This part links one servo joint of a snake robot to the next module. Take the joint axis as Z and the spine as X. On top it meets a servo horn, underside at z = 22.9 mm, with an 8.8 mm hub reaching down to z = 18.6 and 2.1 mm holes at x = 9.5, 12.8, 16.1 and 19.4. Below, a 6 mm pivot sleeve ends at z = −23.7, with an M3 thread and two flats 4.96 mm apart and 1 mm long. The next module bolts on at x = 27.2 with two M3 screws at y = −9.7, z = ±17. Wires with 10.5 × 7 × 4 mm plugs pass through near y = 7, z = −15. That module's covers need M1.6 threads at y, z = −3, −20 and 14.6, 18.9, and a hole for a 1.4 mm peg at 16.3, −17.2. The joint turns 90° each way. The servo and its covers sweep a radius of 23.7 mm between z = −18.2 and 18.8, and narrow below that to 18.5 mm at z = −22.5. With the joint straight, the servo's 20 mm wide heel, behind x = −13.2, reaches down to z = −24. The joint gives 2.9 N m, and the next joint's 2.9 N m loads the pivot with 80 N. 64 a year.

The load arrives at two points on one axis, so the part is a U: an arm on the horn, an arm on the pivot and a plate between them. I mill it from 6061-T6, because folded arms would leave the alignment of fork and pivot to the bends.

The horn arm is a fork with 0.05 mm of play a side round the hub, so the bracket slides on from the front. Hub and two M2 screws, at 12.8 and 19.4 mm, take the torque as a couple: 2.9 / 0.0161 = 180 N. The 2.4 mm arm gives those screws six turns of thread.

A slot 5 mm wide and 0.7 mm deep in the pivot arm holds the sleeve's flats while its screw is tightened. The plate's inner face, 24.7 mm from the axis, clears the sweep by 1 mm. Its 13.5 × 8.7 mm window lets the plugs through and is flared where the wires flex. Fillets of 4 mm join arms and plate, with spot faces for the link screws.

The model, in FreeCAD:

```python
"""Bracket."""

import math
import FreeCAD as App
import Part
from FreeCAD import Vector

PITCH = 57.2
HALF = 25.4
REAR = -30
PLATE_FACE = PITCH + REAR
PLATE_T = 2.5
PLATE_BACK = PLATE_FACE - PLATE_T
ARM_T = 2.4
HORN_ARM, PIVOT_ARM = 22.9, -HALF  # outer faces
ARM_EDGE = 6.6
ROOT_R = 4
BEVEL_ANGLE, HORN_BEVEL, PIVOT_BEVEL = 30, 3.5, 4.5
PIVOT_TIP = [(-6.4, ARM_EDGE, 5), (-6.4, -3.8, 5), (17, -13.7)]
HORN_TIP = [(-1.5, ARM_EDGE, 0.8), (-1.5, -7.5, 1), (14, -17)]
FORK_PLAY = 0.05  # a side: the horn's hub and its two screws carry the torque as a couple
LINK_SPAN, LINK_OFFSET = 17, -9.7
LINK_HOLES = [(LINK_OFFSET, LINK_SPAN), (LINK_OFFSET, -LINK_SPAN)]
SPOT_FACE_D = 6
WINDOW = (0.5, 14, -19, -10.3)
WINDOW_R = 2.1
WINDOW_FLARE = 0.6  # on the side where the wires flex
KEY_W = 5
KEY_DEPTH = 0.7
KEY_CUTTER_D = 16
SHEATH_SCREW, SIDE_SCREW, SPARE_HOLE, SHEATH_PEG = (20, -3), (-18.9, 14.6), (-18.3, -2), (17.2, 16.3)
PEG_HOLE_D = 1.7
PIVOT_BEARING = (6, 10, 3)  # MR106ZZ: it bears 218 N, and the next joint's stall torque puts 80 N on it
LEAD_IN = 0.3
HORN_HUB_D = 8.8
HORN_HOLES = [9.5, 12.8, 16.1, 19.4]
HORN_SCREWS = HORN_HOLES[1::2]


def outline(corners, plane):
    """A flat face through corners (u, v) or (u, v, radius), on the plane."""
    points = [Vector(c[0], c[1], 0) for c in corners]
    runs = []
    for i, (u, v, *radius) in enumerate(corners):
        start = middle = end = points[i]
        if radius:
            back = (points[i - 1] - points[i]).normalize()
            ahead = (points[(i + 1) % len(points)] - points[i]).normalize()
            half = back.getAngle(ahead) / 2
            reach = radius[0] / math.tan(half)
            start = points[i] + back * reach
            middle = points[i] + (back + ahead).normalize() * (radius[0] / math.sin(half) - radius[0])
            end = points[i] + ahead * reach
        runs.append((start, middle, end, bool(radius)))
    edges = []
    for (start, middle, end, rounded), following in zip(runs, runs[1:] + runs[:1]):
        if rounded:
            edges.append(Part.Arc(start, middle, end).toShape())
        edges.append(Part.LineSegment(end, following[0]).toShape())
    face = Part.Face(Part.Wire(edges))
    face.Placement = plane
    return face


def rectangle(u0, u1, v0, v1, *radius):
    return [(u0, v0, *radius), (u1, v0, *radius), (u1, v1, *radius), (u0, v1, *radius)]


def cylinders(centres, diameter, height, plane):
    """Cylinders that stand on the plane, along its normal."""
    solids = []
    for u, v in centres:
        solid = Part.makeCylinder(diameter / 2, height, Vector(u, v, 0))
        solids.append(solid.transformed(plane.toMatrix()))
    return solids


def level(z):
    """The plane (x, y) at z, facing +Z."""
    return App.Placement(Vector(0, 0, z), App.Rotation())


def across(x):
    """The plane (y, z) at x, facing +X."""
    return App.Placement(Vector(x, 0, 0), App.Rotation(Vector(0, 1, 0), Vector(0, 0, 1), Vector(1, 0, 0)))


def flank(y):
    """The plane (x, z) at y, facing -Y."""
    return App.Placement(Vector(0, y, 0), App.Rotation(Vector(1, 0, 0), 90))


def polar(radius, angle):
    return radius * math.cos(math.radians(angle)), radius * math.sin(math.radians(angle))


def on_plate(place):
    """A place (y, z) of the next module, in the frame of the bracket that carries it."""
    return place[1], -place[0]


OCTAGON = [polar(HALF / math.cos(math.pi / 8), 22.5 + 45 * k) for k in range(8)]
CENTRE = [(0, 0)]


def bevels(top):
    """A bracket's outside seen along Y."""
    slope = math.tan(math.radians(BEVEL_ANGLE))
    return [(-30, PIVOT_ARM), (PLATE_FACE - PIVOT_BEVEL, PIVOT_ARM), (PLATE_FACE, PIVOT_ARM + PIVOT_BEVEL * slope),
            (PLATE_FACE, top - HORN_BEVEL * slope), (PLATE_FACE - HORN_BEVEL, top), (-30, top)]


def arm_outline(tip):
    """An arm seen along Z, before the octagon trims its -Y edge."""
    return tip + [(tip[-1][0], -30), (PLATE_BACK, -30), (PLATE_BACK, ARM_EDGE)]


def fork():
    """The horn arm's slot for the hub, with a flared mouth."""
    half, mouth = HORN_HUB_D / 2 + FORK_PLAY, HORN_TIP[0][0] + LEAD_IN
    side = [(0, half), (mouth, half), (mouth - 1, half + 1), (-10, half + 1)]
    points = [Vector(x, y, 0) for x, y in side + [(x, -y) for x, y in side[::-1]]]
    arc = Part.Arc(points[-1], Vector(half, 0, 0), points[0]).toShape()
    return Part.Face(Part.Wire(Part.makePolygon(points).Edges + [arc]))


def window(grow, x):
    y0, y1, z0, z1 = WINDOW
    return outline(rectangle(y0 - grow, y1 + grow, z0 - grow, z1 + grow, WINDOW_R + grow), across(x))


def plate_holes():
    """What every plate has for the module that it carries: link holes, wire window, sheath holes."""
    depth = PLATE_T + ROOT_R
    plane = across(PLATE_FACE - depth)
    holes = cylinders(LINK_HOLES, 3.4, depth, plane)
    holes.append(window(0, PLATE_FACE - depth).extrude(Vector(depth, 0, 0)))
    holes += cylinders([on_plate(p) for p in (SHEATH_SCREW, SIDE_SCREW)], 1.6, depth, plane)
    holes += cylinders([on_plate(p) for p in (SHEATH_PEG, SPARE_HOLE)], PEG_HOLE_D, depth, plane)
    return holes


def key_slot():
    """The slot in the pivot arm's inner face, seen along Y: open at the tip, and run out by its cutter past the sleeve."""
    floor, end = PIVOT_ARM + ARM_T - KEY_DEPTH, PIVOT_BEARING[0] / 2
    top, tip = floor + KEY_CUTTER_D, PIVOT_TIP[0][0]
    y = -KEY_W / 2
    points = [Vector(end, y, top), Vector(tip, y, top), Vector(tip, y, floor), Vector(end, y, floor)]
    arc = Part.Arc(points[-1], Vector(end + KEY_CUTTER_D / 2, y, floor + KEY_CUTTER_D / 2), points[0]).toShape()
    return Part.Face(Part.Wire(Part.makePolygon(points).Edges + [arc]))


plate = Part.makeBox(PLATE_T, 60, 60, Vector(PLATE_BACK, -30, -30))
pivot_arm = outline(arm_outline(PIVOT_TIP), level(PIVOT_ARM + ARM_T)).extrude(Vector(0, 0, -ARM_T - 1))
horn_arm = outline(arm_outline(HORN_TIP), level(HORN_ARM - ARM_T)).extrude(Vector(0, 0, ARM_T + 1))
bracket = plate.multiFuse([pivot_arm, horn_arm]).removeSplitter()

roots = [e for e in bracket.Edges if abs(e.CenterOfMass.x - PLATE_BACK) < 0.1]
bracket = bracket.makeFillet(ROOT_R, [e for e in roots if -29 < e.CenterOfMass.y < 29
                                      and PIVOT_ARM < e.CenterOfMass.z < HORN_ARM])

bracket = bracket.common(outline(OCTAGON, across(PLATE_FACE + 1)).extrude(Vector(-40, 0, 0)))
bracket = bracket.common(outline(bevels(HORN_ARM), flank(30)).extrude(Vector(0, -60, 0)))

bracket = bracket.cut(fork().extrude(Vector(0, 0, 30)))
bracket = bracket.cut(cylinders([(x, 0) for x in HORN_SCREWS], 2, 30, level(0)))
bracket = bracket.cut(cylinders(CENTRE, 3.2, 30, level(-30)))
bracket = bracket.cut(plate_holes())
bracket = bracket.cut(cylinders(LINK_HOLES, SPOT_FACE_D, ROOT_R, across(PLATE_BACK - ROOT_R)))
bracket = bracket.cut(key_slot().extrude(Vector(0, KEY_W, 0)))
flare = [window(0, PLATE_BACK + WINDOW_FLARE), window(2 * WINDOW_FLARE, PLATE_BACK - WINDOW_FLARE)]
bracket = bracket.cut(Part.makeLoft([face.OuterWire for face in flare], True, True))

result = bracket
Part.show(result)
```
